- A servo hangs from a sliding plate and drives a toothed belt. One M6 screw draws the slide back to tension the belt, and then stays as its stop. This part is what the screw's head pulls against.
- It stands on a steel plate 12 mm thick, whose top is z = 0, and is joined to it for good.
- Slide: its rear edge comes back as far as y = 0. The M6 thread in that edge lies at z = 5.5 mm. The screw's head is Ø10.
- The plate under the part ends at y = 14 mm.
- Pull: up to 400 N, steady, with vibration from the belt.
- The hex key comes in from the rear.
- 60 a year.

The pull is small and acts close to the plate, so a plain upright lug will do. It is laser-cut from 8 mm S235, 30 mm wide and 20 mm high, and welded on. The front face stands at y = 2 mm, so the slide can use its whole travel without touching. The rear face is then at 10 mm, which leaves 4 mm of plate for the weld. This is a 3 mm fillet along each 8 mm end, carried 7 mm round onto the rear face. The middle 16 mm of the rear face stays bare, or the screw's head would sit on the weld; the front face has none, since the slide comes within 2 mm of it.

The hole is Ø6.6, a clearance hole, because the thread is in the slide; a thread here as well would lock the two together. Its centre lies at 5.5 mm, in line with the slide's thread, and the Ø10 head just clears the plate by 0.5 mm.

At the lug's foot, 400 N × 5.5 mm bends a section of 30 × 8 mm with 7 MPa. It hardly gives, so the belt keeps its tension. Even if the fillets along the two ends carried the pull alone, they would see about 50 MPa, which is little for S235. The upper corners are rounded by 6 mm, since hands work here. It is coated together with its plate.

The part in FreeCAD (millimetres):

```python
"""Jack lug. Its front face lies in y = 0 here, which is y = 2 mm in the brief; z = 0 is the plate's top in both."""

import FreeCAD as App
import Part
from FreeCAD import Vector

JACK_LUG = (30, 20, 8)
JACK_Z = 5.5
METRIC = {2.5: (0.45, 2.9, 4.5, 2), 3: (0.5, 3.4, 5.5, 2.5), 4: (0.7, 4.5, 7, 3), 5: (0.8, 5.5, 8.5, 4), 6: (1, 6.6, 10, 5), 8: (1.25, 9, 13, 6), 10: (1.5, 11, 16, 8), 12: (1.75, 13.5, 18, 10), 16: (2, 17.5, 24, 14), 20: (2.5, 22, 30, 17)}
BACK = Vector(0, 1, 0)


width, height, t = JACK_LUG
lug = Part.makeBox(width, t, height, Vector(-width / 2, 0, 0))
corners = [
    e for e in lug.Edges
    if abs(abs(e.CenterOfMass.x) - width / 2) < 1e-6 and abs(e.CenterOfMass.z - height) < 1e-6
]
lug = lug.makeFillet(6, corners)
lug = lug.cut(Part.makeCylinder(METRIC[6][1] / 2, t, Vector(0, 0, JACK_Z), BACK))

result = lug
Part.show(result)
```
